The left end of a shear's back gauge slides on a rod that carries about 33 N, at most 493 mm behind its bracket, and shows the strip width from 40 to 500 mm; 300 a year, for damp workshops. Taking the beam's rear face as zero, the bracket is bored 16.08 mm from 2 to 55 and has two M8 set screws at 18 and 44, and the rod must shift 3 mm either way in it to zero the scale. The slider has the same bore, and its rear end, where the width is read, stands 72.9 mm beyond the width set; its M8 thumb screw has a 5.5 mm dog, 52.9 beyond the width set, which should keep the slider upright and stop it at both ends of travel.

The load is small, so sag decides. A 16 mm bar gives 33 x 493³ / (3 x 210,000 x 3,170) = 2 mm at full reach, acceptable for a part that only carries. I use bright C45 bar, 575 mm long, from 5 to 580 behind the beam.

One side has a milled groove, 5.6 wide and 3 deep, for the thumb screw's dog. It stops the slider from turning, and its closed ends stop the travel at 40 and 500. It begins 85 mm from the rod's front end, so the 50 mm inside the bracket stay plain for the set screws.

The other side carries the scale: V-cuts every 5 mm, 0.3 deep, and every 50 mm, 0.7 deep, placed to be read at the slider's rear end.

Zinc of 8 µm protects the rod. It adds 0.016 mm to the diameter and leaves at least 0.06 of play in both bores.

The part in CadQuery (millimetres):

```python
"""Gauge rod. z runs back from its front end, which lies 5 mm behind the beam's rear face."""

import cadquery as cq

SIDES = (-1, 1)
CUT_Y = -15
EDGE = 1
BLADE_T = 10
BLADE_GAP = 0.08
REBATE = 3
BEAM_T = 15
BEAM_FRONT = CUT_Y + BLADE_GAP + BLADE_T - REBATE
BEAM_BACK = BEAM_FRONT + BEAM_T
ROD_D, ROD_L = {-1: 16, 1: 28}, {-1: 575, 1: 605}
ROD_Y = BEAM_BACK + 5  # each rod slides 3 either way to zero its scale
REACH_MIN, REACH, REACH_MAX = 40, 300, 500
TICKS = {5: 0.3, 50: 0.7}  # pitch: depth
DOG_D = 5.5
ROD_GROOVE_W, ROD_GROOVE = 5.6, 3  # the thumb screw's dog runs in it: it keeps the slider upright and ends its travel
SADDLE_L = {-1: 40, 1: 70}
SADDLE_FRONT = 15
THUMB_BACK = {side: SADDLE_L[side] / 2 - SADDLE_FRONT for side in SIDES}  # behind the fence's pivot
FENCE_H = 70
FENCE_PIVOT_Y = CUT_Y + REACH + FENCE_H


def on_rod(reach, back):
    """The place along a gauge rod that lies so far behind the fence's pivot at that reach."""
    return FENCE_PIVOT_Y + reach - REACH + back - ROD_Y


def ticks(side, pitch):
    """Where the slider's back stands when the reach is a multiple of the pitch."""
    return [on_rod(reach, SADDLE_L[side] - SADDLE_FRONT) for reach in range(REACH_MAX, REACH_MIN - 1, -pitch)]


def groove_ends(side):
    """The centres of the groove's round ends, which the dog meets at the least and the greatest reach."""
    play = (ROD_GROOVE_W - DOG_D) / 2
    return on_rod(REACH_MIN + play, THUMB_BACK[side]), on_rod(REACH_MAX - play, THUMB_BACK[side])


side = -1

r, (near, far) = ROD_D[side] / 2, groove_ends(side)
rod = cq.Workplane("XY").circle(r).extrude(ROD_L[side]).edges("%CIRCLE").chamfer(EDGE)

groove = (
    cq.Workplane("XZ")
    .workplane(offset=r - ROD_GROOVE)
    .center(0, (near + far) / 2)
    .slot2D(far - near + ROD_GROOVE_W, ROD_GROOVE_W, 90)
    .extrude(r)
)
rod = rod.cut(groove)

for pitch, depth in TICKS.items():
    notches = cq.Workplane("YZ", origin=(-r, 0, 0))
    y = r - depth
    for z in ticks(side, pitch):
        notches = notches.polyline([(y, z), (y + 1, z - 1), (y + 1, z + 1)]).close()
    rod = rod.cut(notches.extrude(2 * r))

result = rod
```
